- Carries the lower pivot of an oven door, and the fixed lug that stops the door when open, beneath a 1 mm stainless shelf.
- Datum: the pivot's axis and the underside of the shelf.
- Shelf: has a window from 30 mm left to 12 mm right of the axis, and 12 mm to front and rear.
- Walls below the shelf: inner faces 19.5 mm to the right and 20 mm in front.
- Pivot: M8 stud with a 20 mm collar above and a nut below.
- Lug: 6 mm stainless, welded on within 24 mm of the axis, inside the window.
- Worst load, door thrown against its stop: 3.0 kN on the lug, 4.4 mm up, and the same the other way on the pivot, 11.8 mm up. The door's weight adds 85 N.
- Warm, some damp. 2,000 a year.

The two 3 kN forces nearly cancel, but they act at different heights. That leaves 3,000 x 7.4 = 22 N m trying to bend whatever holds the pivot, far too much for a 1 mm shelf.

So this is a 6 mm plate of stainless 304, which welds to both shelf and lug. Across the stud's hole it has 40 - 8.5 = 31.5 mm of metal. Even with the whole moment on that section, stress is 22,000 / (31.5 x 6² / 6) = 116 MPa. At 3 mm it would be four times that and yield.

It measures 57.5 x 40 mm. That overlaps the window by at least 6 mm on every side, which gives a weld all round to the shelf. The right edge touches the side wall, which locates it. Weld it there too, along its 34 mm of straight edge: the weld to the shelf alone would hand the 22 N m back to 1 mm sheet, and bend it. The wall takes the moment in its own plane, and a weld with a 1 mm throat sees 22,000 / (1 x 34² / 6) = 114 MPa.

Laser-cut and tumbled, with 3 mm corners and one 8.5 mm hole for the stud. Nothing needs machining.

The part in CadQuery (millimetres):

```python
"""Pivot backing.

The origin is on the pivot's axis, at the plate's underside; the shelf's underside is at z = 6.
x points right and y to the rear.
"""

import cadquery as cq

T = 1
THICK = 6
CLEAR8 = 8.5
HALF = 294
HINGE_W = 41
PIVOT_X = HALF - HINGE_W / 2

x = (-38, HALF - T - PIVOT_X)
y = (-18, 22)

plate = (
    cq.Workplane("XY", origin=(x[0], y[0], 0))
    .box(x[1] - x[0], y[1] - y[0], THICK, centered=False)
    .edges("|Z")
    .fillet(3)
    .faces(">Z")
    .workplane(origin=(0, 0, 0))
    .hole(CLEAR8)
)

result = plate
```
